- Carries one end of a pool robot's front brush and screens the open inner side of the track wheel beside it, where gears run. The same part goes on both sides: 80,000 a year.
- Datum: the wheel's axis, with X toward the brush's axis, 38.25 mm away. Distances outboard are from the machine's centre plane.
- The brush runs in a bushing 21 mm across, with its flange face at 142.5.
- Chassis bosses: 8.6 mm across, ending at 157, at X -16.6, Y ±23.8, with screw pilots.
- Wheel: inner edge at 154.5, hub radius 20.0 there, gear teeth from radius 50.4 outward.
- On the datum a fixed axle, 29 mm across, passes through. The wheel's bushing on it has a flange 41 mm across, from 151.6 to 154.1.
- Chassis wall behind the part: at 145.7 or less, cut away round the brush's bearing.
- On one side a drive nose, 28 mm across, passes through, 38.25 mm from the datum and 164.3° round from the brush. Outboard of 156 it carries a pinion of 16.4 mm tip radius.
- Load: about 340 N at the brush bearing if the brush jams.
- Wet, gritty.

A 2.5 mm acetal disc, 59 mm in radius, covers the wheel's open side. A rim at its edge rises to 153.5, 1 mm from the wheel, to keep coarse grit from the gears. The disc is symmetrical about X, so one moulding fits the bosses on both sides.

The bushing sits in an eye 26 mm across and 11 mm long. A jam pushes there with 340 N, 55 mm from the line of the screws. That loads each boss with about 430 N sideways, which a screw in plastic should not carry. So each fixing is a cup that fits over its boss with 0.15 mm of play. Over nearly 10 mm of boss the pressure is about 5 N/mm², and the screws only clamp.

The cups are 14.2 mm across. They fit between the wheel's hub, nearly 2 mm away, and the drive pinion, 0.8 mm away. Two overlapping 29.6 mm openings clear the drive nose, and four ribs stiffen the disc. The nose fills only one of the openings. About 570 mm² of the other stays open beside the drive pinion, and a 42 mm opening surrounds the axle. Sand that gets into the 2 mm between disc and chassis can therefore reach the gears. This must change. Only one side has a nose, and it passes at Y -10.3, so the opening at Y +10.3 should go and one moulding still fits both sides. The opening round the axle should shrink to 31 mm, which leaves 1 mm all round. Sand finer than 1 mm will still get through, as it does at the rim.

The part in build123d (millimetres):

```python
"""Brush holder."""

import math
from build123d import *

WALL = 2.5
FINE = 0.6  # draft of bores and cups
CUT = Mode.SUBTRACT
SIDES = (-1, 1)
CLEAR = 4.8
BOSS = 8.6
ADAPTER_END = 139.5
HOLDER_IN = 147.2
HOLDER_OUT = 153.5
MODULE = 2.25
RING_TEETH = 46
PINION_TEETH = 12
CENTRES = MODULE * (RING_TEETH - PINION_TEETH) / 2
PINION_ANGLE = 50
BRUSH_ANGLE = PINION_ANGLE + 25 * 360 / RING_TEETH  # a whole number of teeth further on
FRONT_SEAT = 21
BUSH_R = 17
HOLDER_R, HOLDER_SCREWS = 59, [(-16.6, s * 23.8) for s in SIDES]  # screws: X from the wheel's axis toward the brush, Y to each side
SIDE_BOSS_END = 157
NOSE_R = 14


def tan(degrees):
    return math.tan(math.radians(degrees))


def polar(r, degrees, centre=(0, 0)):
    return centre[0] + r * math.cos(math.radians(degrees)), centre[1] + r * math.sin(math.radians(degrees))


def inset(points, by):
    """The outline (x, y[, corner radius]) moved inward."""
    flat = [Vector(p[0], p[1]) for p in points]
    turn = math.copysign(1, sum(a.cross(b).Z for a, b in zip(flat, flat[1:] + flat[:1])))
    moved = []
    for k, p in enumerate(flat):
        a, b = (p - flat[k - 1]).normalized(), (flat[(k + 1) % len(flat)] - p).normalized()
        q = p + Vector(-a.Y - b.Y, a.X + b.X) * (turn * by / (1 + a.dot(b)))
        r = points[k][2] if len(points[k]) > 2 else 0
        moved.append((q.X, q.Y, r and max(r - by * turn * math.copysign(1, a.cross(b).Z), 0.3)))
    return moved


def chain(steps):
    """A closed wire: each step is (start,) for a line or (start, middle) for an arc, and ends at the next start."""
    edges = []
    for step, following in zip(steps, steps[1:] + steps[:1]):
        a, b = Vector(step[0]), Vector(following[0])
        if len(step) > 1 and (Vector(step[1]) - a).cross(b - a).length > 1e-4:
            edges.append(Edge.make_three_point_arc(a, step[1], b))
        elif (b - a).length > 1e-6:
            edges.append(Edge.make_line(a, b))
    return Wire(edges)


def sketch(points, height=0, on=Plane.XY):
    """A face from corners (x, y[, radius]), at a height over a plane."""
    flat, steps = [Vector(p[0], p[1], height) for p in points], []
    for k, p in enumerate(flat):
        r = points[k][2] if len(points[k]) > 2 else 0
        a, b = (flat[k - 1] - p).normalized(), (flat[(k + 1) % len(flat)] - p).normalized()
        half = math.acos(max(-1, min(1, a.dot(b)))) / 2
        if r:
            reach = r / math.tan(half)
            steps += [(p + a * reach, p + (a + b).normalized() * (r / math.sin(half) - r)), (p + b * reach,)]
        else:
            steps.append((p,))
    return Face(chain([tuple(on.from_local_coords(p) for p in step) for step in steps]))


def pad(points, start, end, draft=0, on=Plane.XY, mode=Mode.ADD):
    """Extrudes an outline from start to end; it shrinks on the way by the draft."""
    if not draft:
        return extrude(sketch(points, start, on), amount=end - start, dir=on.z_dir, mode=mode)
    return loft([sketch(points, start, on), sketch(inset(points, abs(end - start) * tan(draft)), end, on)], ruled=True, mode=mode)


def turned(profile, at=(0, 0), on=Plane.XY, mode=Mode.ADD):
    """Revolves (radius, height[, corner radius]) about the plane's normal through a point."""
    origin = on.from_local_coords((at[0], at[1], 0))
    return revolve(sketch(profile, on=Plane(origin, on.x_dir, -on.y_dir)), Axis(origin, on.z_dir), mode=mode)


def pin(at, d, start, end, draft=0, on=Plane.XY, mode=Mode.ADD):
    """A round boss or hole, d across at its start."""
    return turned([(0, start), (d / 2, start), (d / 2 - abs(end - start) * tan(draft), end), (0, end)], at, on, mode)


def hole(at, d, start, end, draft=0, on=Plane.XY):
    return pin(at, d, start, end, draft, on, CUT)


def boss_cup(at, foot, top, play=0):
    """Sits over a side boss of the chassis, with the screw's seat."""
    if top <= SIDE_BOSS_END + WALL:
        pin(at, BOSS + 5.6, foot, top, FINE)
    else:
        pin(at, BOSS + 5.2, foot, top, -FINE)
    hole(at, BOSS + 0.15 + play, SIDE_BOSS_END, foot - 3, -FINE)
    hole(at, CLEAR + play / 2, SIDE_BOSS_END - 1, top + 1)


plate, eye = HOLDER_IN + WALL, ADAPTER_END + 0.5 + WALL
with BuildPart() as part:
    turned([(BUSH_R + 4, HOLDER_IN), (HOLDER_R, HOLDER_IN), (HOLDER_R - 0.1, HOLDER_OUT), (HOLDER_R - 2, HOLDER_OUT), (HOLDER_R - 2.1, plate), (BUSH_R + 4, plate)])
    turned([(0, eye), (12.9, eye), (13, HOLDER_IN), (13, plate), (12.9, HOLDER_OUT), (0, HOLDER_OUT)], (CENTRES, 0))
    hole((CENTRES, 0), FRONT_SEAT, eye, HOLDER_OUT, FINE)
    for s in SIDES:  # the drive's nose passes, on either side
        hole(polar(CENTRES, s * (BRUSH_ANGLE - PINION_ANGLE)), 2 * NOSE_R + 1.6, HOLDER_IN, plate)
    for angle in (-95, -50, 50, 95):
        pad([polar(BUSH_R + 4.6, angle - 2), polar(HOLDER_R - 1.4, angle - 0.75), polar(HOLDER_R - 1.4, angle + 0.75), polar(BUSH_R + 4.6, angle + 2)], plate, HOLDER_OUT - 0.9)
    for at in HOLDER_SCREWS:
        boss_cup(at, plate, SIDE_BOSS_END + WALL)

result = part.part
```
